- Slides up and down in a housing and carries a tufting head in front of it.
- Datum: lead screw axis; z = 0 at the top row of the head's screws; y back.
- Two 8 mm rods at x ±21, y 0, with four ball bushes, 15 x 24 mm.
- Brass nut from below: barrel 10.2 mm, M3 screws at x ±8.
- Head plate on the front face: eight M4 at x ±32, z 0, −15, −35, −50.
- A 4 x 16 mm steel pin at x −11.5, y 5.3 stands upright, flush with the block's top, and trips an inductive switch above it. The switch's lock nut reaches down to z 27.6 in the pocket.
- Housing pocket: 74 mm wide, floor at y 10.5, front edge at y −10; z −132 to 33, less 45 mm of travel (20 up, 25 down).
- Load: 25 N upward, 87 mm ahead of the rods.
- One per machine, 500 machines a year; lint.

The upward push tips the block with 25 N × 87 mm = 2.2 N m, so the bushes should stand far apart. A 64 mm high block puts their centres 40 mm apart. Each of the four then takes 2.2 ÷ 0.040 ÷ 2 = 27 N, little for a bush of this size.

The block is milled from 6061-T6 plate, 72 mm wide and 20.5 mm thick. That leaves 1 mm to each side of the pocket and to its floor. The front face stands 1 mm proud of the housing, so the head's plate slides past without rubbing.

Both bush bores go right through at 15.03 mm and are bored in one set-up, so they are parallel. The 0.03 mm is for retaining compound: each bush finds its line on the rod before it sets, where a press fit would force it. The nut's hole is 10.4 mm, loose round the barrel, and its flange screws up from below. The switch's pin is pressed into a reamed hole in the top.

The part in CadQuery (millimetres):

```python
"""Lift block. Four ball bushes and the lead screw's nut. Here y = 0 lies 28 mm behind the lead screw's axis"""

import cadquery as cq

RIGHT, LEFT = 1, -1
SIDES = (RIGHT, LEFT)
THREAD_PITCH = {2: 0.4, 2.5: 0.45, 3: 0.5, 4: 0.7, 5: 0.8}
LEAD_IN = 0.3  # chamfer at seats, dowel holes and shaft ends
PIN_GRIP = 0.02
GLUE_GAP = 0.03  # round a ball bush that is set in retaining compound on its rod
BUSH_D = 15
LIFT_Y = -28
LIFT_ROD_X = 21
BLOCK_W, BLOCK_Y, BLOCK_Z = 72, (-39, -18.5), (-57, 7)
BLOCK_SCREW_X, BLOCK_SCREWS_Z = 32, (0, -15, -35, -50)
NUT_D = 10.2
NUT_SCREW_X = 8
LIFT_SENSOR = (-11.5, -22.7)
DOWEL_D = 4
DOWEL_L = 16


def extent(span):
    return span[1] - span[0]


def tapped(work, m, depth):
    """Blind tapped holes at the points of work, each with its deeper pilot drilling."""
    pitch = THREAD_PITCH[m]
    return work.cboreHole(m - pitch, m, depth, depth + 3 * pitch)


def reamer_pilot(d, depth):
    """Diameter and depth of the drill that goes ahead of a reamer."""
    return round((d - 0.2) * 20) / 20, depth + 1


BLOCK_SCREWS = [(side * BLOCK_SCREW_X, z) for side in SIDES for z in BLOCK_SCREWS_Z]

bottom = cq.Workplane(cq.Plane(origin=(0, LIFT_Y, BLOCK_Z[0]), xDir=(1, 0, 0), normal=(0, 0, -1)))
top = cq.Workplane("XY", origin=(0, 0, BLOCK_Z[1]))
front = cq.Workplane("XZ", origin=(0, BLOCK_Y[0], 0))

block = (
    cq.Workplane("XY", origin=(0, BLOCK_Y[0], BLOCK_Z[0]))
    .box(BLOCK_W, extent(BLOCK_Y), extent(BLOCK_Z), centered=(True, False, False))
)

# ball bush seats and the nut's hole
bush_seat = BUSH_D + GLUE_GAP
block = (
    block.copyWorkplane(bottom)
    .pushPoints([(side * LIFT_ROD_X, 0) for side in SIDES])
    .cskHole(bush_seat, bush_seat + 2 * LEAD_IN, 90)
    .copyWorkplane(bottom)
    .pushPoints([(0, 0)])
    .hole(NUT_D + 0.2)
)

# a steel pin trips the lift's switch
pin_hole = DOWEL_D - PIN_GRIP
block = (
    block.copyWorkplane(top)
    .pushPoints([LIFT_SENSOR])
    .cskHole(pin_hole, pin_hole + 2 * LEAD_IN, 90, DOWEL_L)
    .copyWorkplane(top)
    .pushPoints([LIFT_SENSOR])
    .hole(*reamer_pilot(pin_hole, DOWEL_L))
)

# screws of the nut and of the block
block = tapped(block.copyWorkplane(bottom).pushPoints([(side * NUT_SCREW_X, 0) for side in SIDES]), 3, 8)
block = tapped(block.copyWorkplane(front).pushPoints(BLOCK_SCREWS), 4, 10)

result = block
```
